A trolling motor's steering housing tips on a 10 mm steel pin that runs through both walls of its deck mount. If the lower unit thrusts backward, the pin is lifted with up to 2.4 kN, shared by two walls. Hitting a stump can lift it harder. We want a cushion at each wall that takes the first of that movement.

From the pin's axis: the wall is 5 mm thick. The pin's slot lets it rise 1 mm, after which the metal carries the load. Above the pin a 6 mm wide slot with a round end continues up to 25.5 mm. The pin stands 6.5 mm out of the wall's outer face, and a push-on clip, 18 mm across and 1 mm thick, goes on last.

Wet, sunny, up to 40 °C. Two per motor, so 60,000 a year.

The cushion only has to survive 1 mm of squeeze, because the wall takes over after that. I use the whole height of the narrow slot: a column of about 21 mm above the pin is then shortened by only 5%.

TPU is elastic enough and can be moulded in a plain two-part tool. The column is 6.3 mm wide in the 6 mm slot, so it stays in place by itself during assembly. Its lower end is hollowed to the pin with 0.2 mm of interference, so there is no rattle at rest. A 2 mm slit, cored from the inner side, makes the column softer.

A 2 mm flange lies on the outer face of the wall and covers the window. The clip on the pin traps it there, so the pad needs no other fastening.

The part in OpenSCAD (millimetres):

```openscad
// Pivot pad.

$fn = 96;

BASE_T = 5;
PIN_D = 10;
PIVOT = [-112, 19.5];
PAD_TOP = 42;
PAD_W = 6;
PAD_FLANGE = 2;

half = PAD_W / 2 + 0.15;
long = PAD_TOP - PIVOT[1];

flange_r = 6;
pocket_w = 2;
pocket_r = 0.9;
pocket_taper = 2;
eps = 0.01;

module web() {
    translate([0, 0, -BASE_T])
        linear_extrude(BASE_T)
            difference() {
                hull()
                    for (y = [4, long])
                        translate([0, y]) circle(r = half);
                circle(r = PIN_D / 2 - 0.2);
            }
}

module flange() {
    linear_extrude(PAD_FLANGE)
        difference() {
            translate([0, (long - 1) / 2])
                offset(r = flange_r)
                    square([18 - 2 * flange_r, long + 17 - 2 * flange_r], center = true);
            circle(d = PIN_D);
        }
}

// Narrows upwards from the open underside
module pocket() {
    slope = tan(pocket_taper);
    dx = pocket_w / 2 - pocket_r;
    dy = (long - 9) / 2 - pocket_r;

    translate([0, (9 + long) / 2, -BASE_T - eps])
        hull()
            for (x = [-dx, dx], y = [-dy, dy])
                translate([x, y, 0])
                    cylinder(h = BASE_T + eps,
                             r1 = pocket_r + eps * slope,
                             r2 = pocket_r - BASE_T * slope);
}

module pad() {
    difference() {
        union() {
            web();
            flange();
        }
        pocket();
    }
}

pad();
```
